Users grip this cap to pull a steam valve out of an iron with 30 N; it covers the selector and stops its paddle 42° either side of the middle, against 30 N at the tip. In mm from the selector's pivot (x towards the iron, z up from the stem's axis), the frame offers a hood 25.6 wide with front edges at x 3.5, side barbs 4.6 wide, 0.8 proud at x 5, z 2, two tenons 1.4 thick and 16 across the pair, ending at x -13.1, z -2.2, and a flange at x 7.5 with side notches 5.7 high at z 1.5. In the middle, the frame's trough, 10.4 wide, runs forward to x -9, and the stem's hook, 4.4 thick, slides in it as far as x -10.2. The selector has a 12-radius wheel up to z 7, a 3.4 pin up to z 9.5 in a slot open at the front, and a paddle 5.2 thick at the pivot and 2.8 at 20.2; the head may be 33 wide and reach x -24; 300,000 a year.

A visible grip with snaps suits ABS, moulded black in a polished cavity. The shell has a 1.8 mm wall and 1° of draft, and its arched face slopes back over the wheel.

A fan-shaped window lets the paddle out, and its ends are the stops, so no extra piece is needed. Each side has a hollow about 0.75 mm deep for a finger. Two side slides form these and the snap windows.

The tabs are about 1.1 mm thick and spring over the barbs. A 30 N pull puts 15 N on each, about 4 MPa where barb and tab bear. The tab ends key into the flange's notches.

Inside, two ribs seat on the hood's front edges, and a third stands 0.3 mm in front of the pin and shuts its slot. A mortise in the chin takes the tenons, so that a push on the paddle does not rest on the snaps alone.

The model, in CadQuery:

```python
"""Cap."""

import math

import cadquery as cq

DRAFT, CORE_DRAFT = 1, 0.6
PLAY, SNUG = 0.3, 0.1  # in a running fit, and in a seat
EDGE_R = 0.5
SMALL_R = 0.3
FAR = 40  # reaches beyond the head in any direction
FLANGE_X = 7.5
FLANGE_TOP = 7.2
HOOD_X = 3.5
BARB_X = 5
BARB_Z = 2
BARB_W = 4.6
DECK_Z = -2.2
TENON_Y = 8
TENON_T = 1.4
CLIP_Z = 1.5
FOOT_H = 5.6
WHEEL_R, WHEEL_TOP_R, WHEEL_CROWN = 12, 9.5, 15
WHEEL_LOW, WHEEL_TOP = -1, 7
WHEEL_WALL = 1.2
PADDLE_R = 20.2
PADDLE_ROOT_T, PADDLE_TIP_T, PADDLE_DRAFT = 5.2, 2.8, 5  # its thickness at the pivot and at the tip; it thins upward
PADDLE_PLAN = [(0, PADDLE_ROOT_T / 2), (-PADDLE_R, PADDLE_TIP_T / 2)]
PIVOT_D = 3.4
SWING, OVERRUN = 74, 5  # from dry to full steam, and on to each stop
STOP = SWING / 2 + OVERRUN
CAM_R = 4.8  # from the pivot to the centre of the hook's nose at dry
CAP_W, CAP_WALL, CAP_REAR = 29.4, 1.8, 3.6
TAB_X, TAB_Y, TAB_ROOT_R = 8.5, 14, 1.2
CAP_END = [(-5, 0), (-3.7, CAP_W / 2), (10.4, CAP_W / 2), (15.4, 0)]  # (z, y): chin, hem, shoulder and ridge
CAP_END_R = [30, 1.5, 5, 12]
CAP_SIDE = [(-FAR, FAR), (-0.5, 16), (2.6, 12.2), (CAP_REAR, 9.6), (CAP_REAR, 7.3),  # (x, z): roof,
            (FLANGE_X, 6.3), (FLANGE_X, CLIP_Z + FOOT_H / 2), (TAB_X, CLIP_Z + FOOT_H / 2),  # tab, keyed into the flange's notch,
            (TAB_X, CLIP_Z - FOOT_H / 2), (FLANGE_X, CLIP_Z - FOOT_H / 2), (FLANGE_X, -2.5), (-2.8, -1.8), (-4.4, -1),  # skirt,
            (-7, -0.5), (-10.8, -6), (-FAR, -6)]  # visor
FACE_X, FACE_SLOPE = -14.9, 38
FACE_ARCH = [(7.7, 16), (4.1, 11), (2, 7), (0.6, 3), (0, 0)]  # (set back, y)
WINDOW_LOW, WINDOW_TOP = 0, 8
HOLLOW = [(-2.8, -0.2), (1.5, -0.9), (2.5, 8.6), (-0.8, 8.6)]  # (x, z)
HOLLOW_DEPTH, HOLLOW_R = 0.9, 1.4
RIB_T, RIB_L, RIB_LOW, SILL_X = 1, 8, 7.4, -8.5
RIB_ENDS = [(-PIVOT_D / 2 - PLAY, 0), (HOOD_X, 9.5), (HOOD_X, -9.5)]  # one shuts the pivot's fork, two seat on the hood


def mirrored(half):
    """A whole outline from its points on the +y side."""
    return half + [(x, -y) for x, y in reversed(half) if y]


def polar(radius, angle):
    return radius * math.cos(math.radians(angle)), radius * math.sin(math.radians(angle))


def cap_body(wall=0):
    """The cap's outside, or with a wall the room in it, which is open below."""
    rise, run = polar(1, FACE_SLOPE)
    drop = 4 * wall
    outline = cq.Workplane().polyline(mirrored([(z - drop if z < 0 else z, y) for z, y in CAP_END])).close()
    if wall:
        outline = outline.offset2D(-wall)
    gable = cq.Sketch().face(outline.val())
    for level in (3, 2, 1, 0):
        corners = cq.selectors.CenterNthSelector(cq.Vector(1, 0, 0), level)
        gable = gable.reset().vertices(corners).fillet(max(CAP_END_R[level] - wall, min(CAP_END_R)))
    gable = gable.reset()

    # the arched face slopes back
    arch = [(FACE_X + wall / rise + x, y) for x, y in mirrored(FACE_ARCH)]
    plan = (
        cq.Workplane(origin=(-run * FAR / 2, 0, -rise * FAR / 2))
        .spline(arch)
        .line(FAR, 0)
        .lineTo(arch[0][0] + FAR, arch[0][1])
        .close()
    )
    face = cq.Solid.extrudeLinear(plan.val(), [], cq.Vector(run * FAR, 0, rise * FAR))

    return (
        cq.Workplane("ZY", origin=(TAB_X, 0, 0))
        .placeSketch(gable)
        .extrude(FAR, taper=DRAFT)
        .intersect(cq.Workplane(obj=face))
        .faces("%EXTRUSION")
        .edges()
        .fillet(EDGE_R)
    )


def wheel_body(inset=0):
    """The whole crowned wheel, made smaller by inset."""
    top, low = (WHEEL_TOP_R - 0.7 * inset, WHEEL_TOP - inset), WHEEL_LOW + 2 * min(inset, 0)
    outline = (
        cq.Workplane()
        .moveTo(*top)
        .radiusArc((WHEEL_R - inset, low), WHEEL_CROWN - inset)
        .lineTo(0, low)
        .lineTo(0, WHEEL_TOP - inset)
        .close()
    )
    section = (
        cq.Sketch()
        .face(outline.val())
        .vertices(cq.selectors.NearestToPointSelector((*top, 0)))
        .fillet(EDGE_R)
        .reset()
    )
    return cq.Workplane("XZ").placeSketch(section).revolve(360, (0, 0, 0), (0, 1, 0))


def cap_room():
    """The room in the cap, less its chin and its ribs"""
    # a mortise for the housing's tenons; beside it only the sill is left
    mortise_h = TENON_T + 2 * SNUG
    mortise = (
        cq.Sketch()
        .push([(0, -CAP_W / 2)])
        .rect(CAP_W, CAP_W)
        .rect(2 * (TENON_Y + RIB_T), CAP_W, mode="s")
        .reset()
        .push([(0, -mortise_h / 2)])
        .rect(2 * TENON_Y + SNUG, mortise_h)
        .reset()
    )
    chin = (
        cq.Workplane(origin=(SILL_X - FAR, 0, WINDOW_LOW - FAR))
        .box(FAR, FAR, FAR, centered=(False, True, False))
        .cut(
            cq.Workplane("YZ", origin=(SILL_X, 0, DECK_Z + TENON_T / 2 + SNUG))
            .placeSketch(mortise)
            .extrude(FACE_X, taper=CORE_DRAFT)
        )
        .cut(cq.Workplane().cylinder(FAR, WHEEL_R - WHEEL_WALL))  # clears the trough and the stem's hook
    )
    room = cap_body(CAP_WALL).cut(chin)

    spread = RIB_L * math.tan(math.radians(CORE_DRAFT))  # the ribs thicken towards the face
    for x, y in RIB_ENDS:
        rib = (
            cq.Workplane("YZ", origin=(x - RIB_L, y, RIB_LOW - spread))
            .rect(RIB_T + 2 * spread, FAR, centered=(True, False))
            .extrude(RIB_L, taper=CORE_DRAFT)
        )
        room = room.cut(rib)
    return room


side = (
    cq.Sketch()
    .polygon(CAP_SIDE + CAP_SIDE[:1])
    .vertices(cq.selectors.NearestToPointSelector((CAP_REAR, FLANGE_TOP, 0)))
    .fillet(TAB_ROOT_R)
    .reset()
)
cap = cap_body().intersect(cq.Workplane("XZ").placeSketch(side).extrude(FAR, both=True))

# the window, whose ends stop the paddle
c, s = polar(1, -STOP)
end = [(x * c - y * s, x * s + y * c) for x, y in PADDLE_PLAN]
fan = (
    cq.Workplane(origin=(0, 0, WINDOW_LOW))
    .polyline(mirrored(end + [(-FAR, FAR / 2)]))
    .close()
    .extrude(WINDOW_TOP - WINDOW_LOW, taper=PADDLE_DRAFT)
    .edges(cq.selectors.BoxSelector((-FAR / 2, -FAR, -FAR), (-CAM_R, FAR, FAR)))
    .fillet(2 * SMALL_R)
    .cut(cq.Workplane().cylinder(FAR, WHEEL_R / 2))  # spares the middle rib
)
cap = cap.cut(fan)
window_edges = [edge for wire in cap.faces("%EXTRUSION").val().innerWires() for edge in wire.Edges()]
cap = cap.newObject(window_edges).fillet(SMALL_R)

cap = cap.cut(cap_room()).cut(wheel_body(-PLAY))

# finger hollow
hollow = (
    cq.Sketch()
    .polygon(HOLLOW + HOLLOW[:1])
    .vertices(">Y")
    .fillet(HOLLOW_R)
    .reset()
    .vertices(cq.selectors.BoxSelector((-FAR, -FAR, -1), (FAR, 0, 1)))
    .fillet(EDGE_R)
    .reset()
)
recess = (
    cq.Workplane("XZ", origin=(0, HOLLOW_DEPTH - CAP_W / 2, 0))
    .placeSketch(hollow)
    .extrude(HOLLOW_DEPTH)
    .faces(">Y")
    .edges()
    .fillet(SMALL_R)
)
# rounded step down to the tab
step = (
    cq.Workplane(origin=(CAP_REAR, -TAB_Y - CAP_WALL, 0))
    .box(FAR, CAP_WALL, 2 * FAR, centered=(False, False, True))
    .edges("|Z")
    .fillet(EDGE_R)
)
# snap window
snap = cq.Workplane(origin=(CAP_REAR, -TAB_Y, BARB_Z)).box(
    BARB_X + SNUG / 2 - CAP_REAR, 2 * CAP_WALL, BARB_W + PLAY, centered=(False, True, True)
)
for tool in (recess, step, snap):
    cap = cap.cut(tool).cut(tool.mirror("XZ"))

result = cap
```
